One of these closes each end of a belt-driven track and carries the belt's pulley. It bolts to the end of a beam 45 mm wide and 90 high, which has M8 threads, 28 deep, 22.5 and 67.5 below its top. The pulley's axis lies 50 from the beam's end and 19 below its top. The pulley is 52 across its flanges and 23 wide there, and its 20 mm belt leaves over the beam and returns through it, 21 to 25 below the axis.

From the pulley's mid-plane, a 30 × 42 × 7 bearing sits at 13.4 to 20.4 on one side, and a 25 × 37 × 7 bearing at 12 to 19 on the other. A motor plate with a 42 mm spigot, 2 long, and four M5 screws on a 42 square mounts on the larger bearing's side. Wherever no motor plate sits, a 62 mm disc covers the bearing, on four M3 screws 25.5 from the axis: above, below and to either side. A bent sheet guards the pulley at the top and the nose, on four M3 screws in the nose, 17 to each side of the mid-plane, 27 above the axis and 60 below it. The belt pulls on the axle with 800 N. We need 300 a year, for indoor use.

The two bearings must share one axis, so the block is a single piece of 6061-T6, milled from four sides, with both seats bored in one set-up. It is 45 mm thick, flush with the beam.

A pocket 24.4 wide, open at the top and the nose, leaves 0.7 beside each flange and 2 behind them. Its 10.5 corner radius suits a stout cutter. The cheeks on either side are 10.3 thick.

The large seat is 9.1 deep: 7 for the bearing and 2 for the motor plate's spigot, which is thereby centred on the shaft. A shoulder bored 38 stops that bearing. The small seat runs straight through its cheek, so its bearing goes in last, from outside.

The upper M8 screw sits in the pocket's 22 mm back wall, its head sunk 8.5 to clear the flanges. The lower one is reached through a long counterbore from the nose. Two belt ways, 24.4 wide, lead to the beam; the upper one's floor is level with the beam's top.

The part in CadQuery (millimetres):

```python
"""End block. The origin is on the pulley's axis, in its mid-plane; x points away from the beam, y down, and the large bearing lies toward -z."""

import cadquery as cq

LEAD_IN = 0.5  # chamfer at the mouth of each bearing seat
SEAT_TIGHT = 0.02
PITCH = {3: 0.5, 4: 0.7, 5: 0.8, 6: 1, 8: 1.25, 12: 1.75}
TAP_DRILL = {3: 2.5, 4: 3.3, 5: 4.2, 6: 5, 8: 6.8, 12: 10.2}
CLEARANCE = {3: 3.4, 4: 4.5, 5: 5.5, 6: 6.6, 8: 9}
COUNTERBORE = {3: 6.5, 4: 8, 5: 10, 6: 11, 8: 15}
BEARINGS = {6702: (15, 21, 4, 17), 6703: (17, 23, 4, 19), 6704: (20, 27, 4, 22.6), 6805: (25, 37, 7, 28.8), 6806: (30, 42, 7, 33.8)}
GRID = 45
HALF = GRID / 2
BELT_BACK = 1.7
PULLEY = 46.6
PULLEY_OUT, PULLEY_DOWN = 50, 19
BLOCK_NOSE, BLOCK_TOP, BLOCK_BOTTOM = 35, 33, 2 * GRID - PULLEY_DOWN  # from the pulley's axis
FORK_WIDTH, FORK_BACK, FORK_BOTTOM, FORK_CORNER = 24.4, 28, 36, 10.5
BELT_WAY_CORNER, BELT_WAY_HEIGHT, BLOCK_SCREW_SEAT = 3.2, 8, 13.5
BIG_SEAT_END, BIG_SHOULDER = -13.4, 38  # along the pulley's axis, and the bore of the shoulder there
BEARING_COVER_SCREWS = 25.5
PULLEY_COVER_SCREWS = (17, (-22, 20))
MOTOR_PLATE_SCREWS = 21


def turned(profile):
    """The half section (x, z), turned about the z axis."""
    return cq.Workplane("XZ").polyline(profile).close().revolve(360, (0, 0, 0), (0, 1, 0))


def blind_tapped(places, m, length):
    """Cutters for blind tapped holes, along the normal of the workplane that holds the places."""
    r = TAP_DRILL[m] / 2
    depth = length + 2 * PITCH[m]
    cutter = turned([(0, 0), (m / 2, 0), (m / 2, length), (r, length), (r, depth), (0, depth + 0.6 * r)]).val()
    return places.eachpoint(lambda at: cutter.moved(at), True)


def bearing_seat(number):
    return BEARINGS[number][1] - SEAT_TIGHT


BLOCK_SCREWS = [HALF - PULLEY_DOWN, 3 * HALF - PULLEY_DOWN]
BLOCK_CHEEK = (GRID - FORK_WIDTH) / 2
PULLEY_COVER_HOLES = [(y, side * PULLEY_COVER_SCREWS[0]) for y in (-27, 60) for side in (-1, 1)]
BELT_WAYS = [(PULLEY / 2 + BELT_BACK / 2, BELT_WAY_HEIGHT), (-BLOCK_TOP, 2 * (BLOCK_TOP - PULLEY_DOWN))]  # middle and height: the return, and the open top run, whose floor is level with the beam's top

big, small = bearing_seat(6806), bearing_seat(6805)

block = (
    cq.Workplane("XY", origin=((BLOCK_NOSE - PULLEY_OUT) / 2, (BLOCK_BOTTOM - BLOCK_TOP) / 2, 0))
    .box(BLOCK_NOSE + PULLEY_OUT, BLOCK_BOTTOM + BLOCK_TOP, GRID)
    .edges("|Z")
    .fillet(1)
)

# the pulley's pocket, open at the top and the nose
block = block.cut(
    cq.Workplane("YZ", origin=(-FORK_BACK, -FORK_BOTTOM, 0))
    .rect(4 * FORK_BOTTOM, FORK_WIDTH)
    .extrude(2 * GRID)
    .edges("|X")
    .fillet(FORK_CORNER)
)

for middle, height in BELT_WAYS:
    block = block.cut(
        cq.Workplane("YZ", origin=(-PULLEY_OUT, middle, 0))
        .rect(height, FORK_WIDTH)
        .extrude(PULLEY_OUT - FORK_BACK + 1)
        .edges("|X")
        .fillet(BELT_WAY_CORNER)
    )

# bearing seats
block = block.cut(turned([
    (0, -HALF), (big / 2 + LEAD_IN, -HALF), (big / 2, LEAD_IN - HALF), (big / 2, BIG_SEAT_END), (BIG_SHOULDER / 2, BIG_SEAT_END),
    (BIG_SHOULDER / 2, 0), (small / 2, 0), (small / 2, HALF - LEAD_IN), (small / 2 + LEAD_IN, HALF), (0, HALF),
]))

# block screws, driven from the nose
block = (
    block.copyWorkplane(cq.Workplane("YZ", origin=(BLOCK_NOSE, 0, 0)))
    .pushPoints([(y, 0) for y in BLOCK_SCREWS])
    .cboreHole(CLEARANCE[8], COUNTERBORE[8], PULLEY_OUT + BLOCK_NOSE - BLOCK_SCREW_SEAT)
)

# motor plate screws, through the cheek on the big bearing's side
block = block.cut(
    cq.Workplane("XY", origin=(0, 0, -HALF))
    .rarray(2 * MOTOR_PLATE_SCREWS, 2 * MOTOR_PLATE_SCREWS, 2, 2)
    .circle(5 / 2)
    .extrude(BLOCK_CHEEK + 0.2)
)

# bearing cover screws, on both sides
for side in (-1, 1):
    face = cq.Plane(origin=(0, 0, side * HALF), xDir=(1, 0, 0), normal=(0, 0, -side))
    block = block.cut(blind_tapped(cq.Workplane(face).polarArray(BEARING_COVER_SCREWS, 0, 360, 4), 3, 6))

# pulley cover screws, in the nose
nose = cq.Plane(origin=(BLOCK_NOSE, 0, 0), xDir=(0, 1, 0), normal=(-1, 0, 0))
block = block.cut(blind_tapped(cq.Workplane(nose).pushPoints(PULLEY_COVER_HOLES), 3, 6))

result = block
```
